The wearer of a prosthetic hand changes the thumb's position by pressing a bar on the back of the hand. The switch sits on a circuit board well below the surface.
- Datum: underside of the board below the switch's centre; x along the hand, z outward; mm.
- Switch: plunger top at z 6.6, 3.5 dia; 0.25 of travel at 1.6 N.
- Cover: a round-ended slot, 26.4 long and 4.4 wide, centred over the switch. The cover's inner face round it is at z 8.5, with a pocket below that is 29 long and 7 wide.
- The cover's skin is about 15 above the datum at the slot, and slopes 11° across and 4.5° along it.
- The bar must be felt without looking and can't be allowed to fall out.
- One per hand, 50 hands a year.

The bar fills the slot with 0.2 mm all round: 26 x 4 mm with round ends. Its top is cut with the hand's own surface, raised by 0.9 mm, so it follows both slopes and can be felt.

A flange at its foot, 1.2 mm wider all round, is trapped between cover and switch and keeps it in. The flange's underside is at z 6.6, on the plunger. Its top is at 8.2, which leaves 0.3 mm to the cover, so the bar hangs loose enough not to hold the switch down. The switch's own spring returns it, and no other piece is needed.

At 1.6 N the strength of ABS doesn't matter. The bar is filament-printed on its flange, which gives a flat face to the plunger and needs no supports.

The part in FreeCAD (millimetres):

```python
"""Thumb button. z = 0 is the underside of the board, as in the brief, but the switch's centre is at x = 104, y = -4."""

import math
import FreeCAD as App
import Part
from FreeCAD import Vector

PLAY = 0.3  # between faces that pass each other
BOARD_T = 1.6
PALM_SECTIONS = [
    (31, [(-26, -12), (-29, 2), (-26, 18), (-15, 26), (3, 26.5), (20, 19), (29, 3), (24, -15), (6, -25), (-14, -23)]),
    (46, [(-31, -13), (-35, 3), (-32, 21), (-19, 30), (3, 30), (22, 21), (33, 3), (27, -14), (8, -24), (-16, -25)]),
    (63, [(-35, -12), (-38, 5), (-35, 25), (-21, 35), (2, 35), (24, 24), (37, 5), (29, -11), (9, -21), (-19, -25)]),
    (82, [(-36, -13), (-39, 7), (-36, 29), (-22, 40), (1, 40), (24, 28), (38, 7), (30, -9), (11, -19), (-20, -23)]),
    (100, [(-37, -14), (-39, 9), (-36, 32), (-22, 44), (0, 43), (24, 31), (38, 11), (30, -8), (12, -18), (-22, -22)]),
    (119, [(-38, -12), (-39, 10), (-36, 34), (-22, 46.5), (0, 44), (24, 33), (38, 14), (31, 0), (12, -14), (-22, -19)]),
    (140, [(-38, -8), (-39, 11), (-36, 32), (-22, 44), (0, 43), (24, 33), (38, 16), (31, 4), (12, -8), (-22, -14)])]
HAND_BOARD = App.Placement(Vector(0, 0, 0), App.Rotation(Vector(0, 1, 0), -12)) * App.Placement(Vector(0, 0, 7), App.Rotation())
BAR_FRONT = 117
BAR_WIDTH = 4
BAR_SEAT = 8.5
BARS = {"Calibrate button": (36, -14), "Thumb button": (26, -4), "Lock button": (17, 6)}  # length, y


def strip(width, x0, x1, y):
    """A round-ended bar along x, between the centres of its ends."""
    r = width / 2
    return Part.Face(Part.Wire([
        Part.LineSegment(Vector(x0, y - r, 0), Vector(x1, y - r, 0)).toShape(),
        Part.Arc(Vector(x1, y - r, 0), Vector(x1 + r, y, 0), Vector(x1, y + r, 0)).toShape(),
        Part.LineSegment(Vector(x1, y + r, 0), Vector(x0, y + r, 0)).toShape(),
        Part.Arc(Vector(x0, y + r, 0), Vector(x0 - r, y, 0), Vector(x0, y - r, 0)).toShape()]))


def plan(face, z0, z1):
    """A top view (x, y), extruded from z0 to z1."""
    return face.translated(Vector(0, 0, z0)).extrude(Vector(0, 0, z1 - z0))


def closed(points):
    curve = Part.BSplineCurve()
    curve.interpolate(Points=points, PeriodicFlag=True, Parameters=[float(k) for k in range(len(points) + 1)])
    return Part.Wire([curve.toShape()])


def even(rows, count=20):
    """Rows at even steps, on curves that pass through the given ones and never overshoot them."""
    steps = [math.hypot(b[0] - a[0], max(abs(v - u) for u, v in zip(a[1:5], b[1:5]))) for a, b in zip(rows, rows[1:])]
    rates = [[(v - u) / h for u, v in zip(a, b)] for a, b, h in zip(rows, rows[1:], steps)]
    slopes = [rates[0], *([2 * p * q / (p + q) if p * q > 0 else 0 for p, q in zip(a, b)] for a, b in zip(rates, rates[1:])), rates[-1]]
    out = []
    for i in range(count):
        s, k = i * sum(steps) / (count - 1), 0
        while k < len(steps) - 1 and s > steps[k]:
            s, k = s - steps[k], k + 1
        t, h = s / steps[k], steps[k]
        out.append([(1 + 2 * t) * (1 - t) ** 2 * a + t * (1 - t) ** 2 * h * p + t * t * (3 - 2 * t) * b + t * t * (t - 1) * h * q
                    for a, b, p, q in zip(rows[k], rows[k + 1], slopes[k], slopes[k + 1])])
    return out


def palm_skin():
    wires = []
    for x, *sizes in even([(x, *(v for point in outline for v in point)) for x, outline in PALM_SECTIONS], 14):
        outline = closed([Vector(x, y, z) for y, z in zip(sizes[::2], sizes[1::2])]).Edges[0]
        points = outline.discretize(21)[:-1]
        wires.append(closed(points))
    return Part.makeLoft(wires, True, False, False, 8)


def bar_outline(length, grown=0.0, y=0):
    return strip(BAR_WIDTH + 2 * grown, BAR_FRONT - length + BAR_WIDTH / 2, BAR_FRONT - BAR_WIDTH / 2, y)


name = "Thumb button"

length, y = BARS[name]
skin_place = App.Placement(Vector(0, 0, 0.9), App.Rotation()) * HAND_BOARD.inverse()
part = plan(bar_outline(length, 0, y), BAR_SEAT - 1, 30)
part = part.common(palm_skin().transformed(skin_place.toMatrix()))
part = part.fuse(plan(bar_outline(length, 1.2, y), BOARD_T + 5, BAR_SEAT - PLAY)).removeSplitter()

result = part
Part.show(result)
```
